This piece joins the two floor legs of a driverless 2,000 kg pallet stacker, just behind its steered wheel. Distances are from the vertical steering axis and the floor.

- The legs' inner faces are 380 mm apart. Their tops are 78 mm high and their front ends 62 mm behind the axis. The piece is flush with both.
- At this height wheel and gearbox turn within a radius of 120 mm. Keep 15 mm clear of them.
- An upright wall, 10 mm thick, stands across the top from 152 to 162 mm behind the axis. It brings down up to 50 kN from the lifting ram.
- The fork carriage comes down 280 mm behind the axis.
- A height encoder is held by two M5 screws from above, 210 mm behind the axis, 27 and 93 mm left of centre.
- Ground clearance: 20 mm or more.
- Indoors; 200 a year.

The piece is a short, heavily loaded beam between the legs, with a bite taken out for the turning wheel. I cut it with plasma from 50 mm S355 plate and weld it in. At this thickness a plain plate needs no ribs, and its underside stays 28 mm above the floor.

It is 380 mm wide and 188 mm from front to back, which leaves 30 mm to the carriage. An arc of 148 mm radius clears the drive by 28 mm. It also ends 4 mm short of the upright wall, so the wall stands wholly on metal.

The weakest section is on the centreline, 102 mm deep. Taken as a simple beam without help from the wall, it sees 50,000 x 380 / 4 / 42,500 = 112 MPa.

The encoder's two M5 threads are blind and 11 mm deep, so they stay closed to dirt from the floor.

The model, in CadQuery:

```python
"""Yoke. x is forward, y to the truck's left, z up. The steering axis is at x = 60, y = 0; z = 0 is the underside, 28 mm above the floor."""

import cadquery as cq

SIDES = (-1, 1)  # right, left
PITCH = {3: 0.5, 4: 0.7, 5: 0.8, 6: 1, 8: 1.25, 10: 1.5, 12: 1.75, 16: 2}  # ISO metric coarse
LEG_Y = 250
LEG_W = 120
YOKE_X = -190
YOKE_T = 50
WELL_R = 148
STEER_X = 60
RAIL_X = -62
RAIL_D = 120
RAIL_FRONT = RAIL_X + RAIL_D / 2
DRAW_WIRE_AT = (-150, 60)
DRAW_WIRE_HOLES = [(0, s * 33) for s in SIDES]
DRAW_WIRE_THREAD = 11


def shifted(spots, by):
    return [(x + by[0], y + by[1]) for x, y in spots]


def tap_drill(d):
    return round(d - PITCH[d] + 0.001, 1)


def blind_thread(d, depth):
    """Thread to depth, core hole three pitches further, and the drill's point."""
    core, floor = tap_drill(d), depth + 3 * PITCH[d]
    return (
        cq.Workplane("XZ")
        .polyline(
            [
                (0, 0),
                (d / 2, 0),
                (d / 2, -depth),
                (core / 2, -depth),
                (core / 2, -floor),
                (0, -floor - 0.3 * core),
            ]
        )
        .close()
        .revolve(360, (0, 0), (0, 1))
        .val()
    )


DRAW_WIRE_SPOTS = shifted(DRAW_WIRE_HOLES, DRAW_WIRE_AT)

thread = blind_thread(5, DRAW_WIRE_THREAD)
draw_wire_threads = (
    cq.Workplane("XY", origin=(0, 0, YOKE_T))
    .pushPoints(DRAW_WIRE_SPOTS)
    .eachpoint(lambda loc: thread.moved(loc), True)
)

yoke = (
    cq.Workplane("XY")
    .moveTo((YOKE_X + RAIL_FRONT) / 2, 0)
    .rect(RAIL_FRONT - YOKE_X, 2 * LEG_Y - LEG_W)
    .extrude(YOKE_T)
    .cut(cq.Workplane("XY").moveTo(STEER_X, 0).circle(WELL_R).extrude(YOKE_T))  # the drive swings here
    .cut(draw_wire_threads)
)

result = yoke
```
